- Job: close the lower end of a trumpet valve's casing, keep dirt out, and let air in and out as the piston moves.
- Datum: a shoulder on the casing, where it steps from 19.5 mm down to an M19 x 0.5 thread. The full thread runs from 1.5 to 5 mm below the shoulder, where the casing ends.
- The piston, 16.57 mm across, comes down to 3 mm below the shoulder. Its 16 mm stroke can take as little as 0.05 s, and trapped air must not slow it.
- The next cap is 24.5 mm away, centre to centre.
- Oil and condensate collect here. It is removed by hand for cleaning.
- 12,000 a year.

Air decides the hole. The piston covers 216 mm² and averages 0.32 m/s. It starts from rest, so it peaks at about twice that, 0.64 m/s, and through a 5.5 mm hole of 23.8 mm² the air then leaves at 5.8 m/s. That takes some 55 Pa, about a hundredth of a newton on the piston, and the hole drains water as well.

The cap's rim seats on the casing's shoulder. Its floor begins 5.5 mm below that, which keeps it 0.5 mm clear of the casing's end and 2.5 mm clear of the piston. The floor is 1.5 mm thick, so the whole cap is 7 mm high.

Five turns of thread engage, and a relief in the corner gives the threading tool its run-out. A rounded, knurled band 22.4 mm across gives the fingers a hold and leaves 2.1 mm to the next cap. All of it is lathe work in free-cutting C360 brass, then nickel-plated for the wet.

The part in FreeCAD (millimetres):

```python
"""Bottom cap. Z points down along the casing's axis; the casing's shoulder is at z = 100."""

import math

import FreeCAD as App
import Part
from FreeCAD import Vector

bottom_shoulder = 100
casing_bottom = 105
bottom_thread = 19
relief_w = 1.5
relief_over = 0.2
cap_bottom = 107
drain_d = 5.5

bottom_floor = casing_bottom + 0.5
knurl_count, knurl_depth = 72, 0.2
knurl_r, knurl_z0, knurl_z1 = 11.2, 103.2, 104.6

relief_r = (bottom_thread + relief_over) / 2


def outward_arc(start, end, radius):
    """The short arc from start to end in the XZ plane, bulging to the right of its travel."""
    chord = end - start
    sag = radius - math.sqrt(radius**2 - (chord.Length / 2) ** 2)
    outward = Vector(chord.z, 0, -chord.x).normalize()
    return Part.Arc(start, (start + end) * 0.5 + outward * sag, end).toShape()


band_start = Vector(10.4, 0, 102.3)
knurl_start = Vector(knurl_r, 0, knurl_z0)
knurl_end = Vector(knurl_r, 0, knurl_z1)
band_end = Vector(10.4, 0, 105.5)
cap_edge = Vector(9.2, 0, cap_bottom)

profile = Part.Wire([
    outward_arc(band_start, knurl_start, 1.2),
    Part.LineSegment(knurl_start, knurl_end).toShape(),
    outward_arc(knurl_end, band_end, 1.2),
    outward_arc(band_end, cap_edge, 2),
    Part.makePolygon([
        cap_edge,
        Vector(drain_d / 2, 0, cap_bottom),
        Vector(drain_d / 2, 0, bottom_floor),
        Vector(relief_r, 0, bottom_floor),
        Vector(relief_r, 0, bottom_floor - relief_w),
        Vector(bottom_thread / 2, 0, bottom_floor - relief_w),
        Vector(bottom_thread / 2, 0, bottom_shoulder),
        Vector(10.4, 0, bottom_shoulder),
        band_start,
    ]),
])
turned = Part.Face(profile).revolve(Vector(0, 0, 0), Vector(0, 0, 1), 360)

# a straight knurl on the widest band
groove = Part.Face(Part.makePolygon([
    Vector(knurl_r + knurl_depth, 0, knurl_z0),
    Vector(knurl_r, knurl_depth, knurl_z0),
    Vector(knurl_r - knurl_depth, 0, knurl_z0),
    Vector(knurl_r, -knurl_depth, knurl_z0),
    Vector(knurl_r + knurl_depth, 0, knurl_z0),
])).extrude(Vector(0, 0, knurl_z1 - knurl_z0))
knurl = [
    groove.rotated(Vector(0, 0, 0), Vector(0, 0, 1), i * 360 / knurl_count)
    for i in range(knurl_count)
]

result = turned.cut(knurl)
Part.show(result)
```
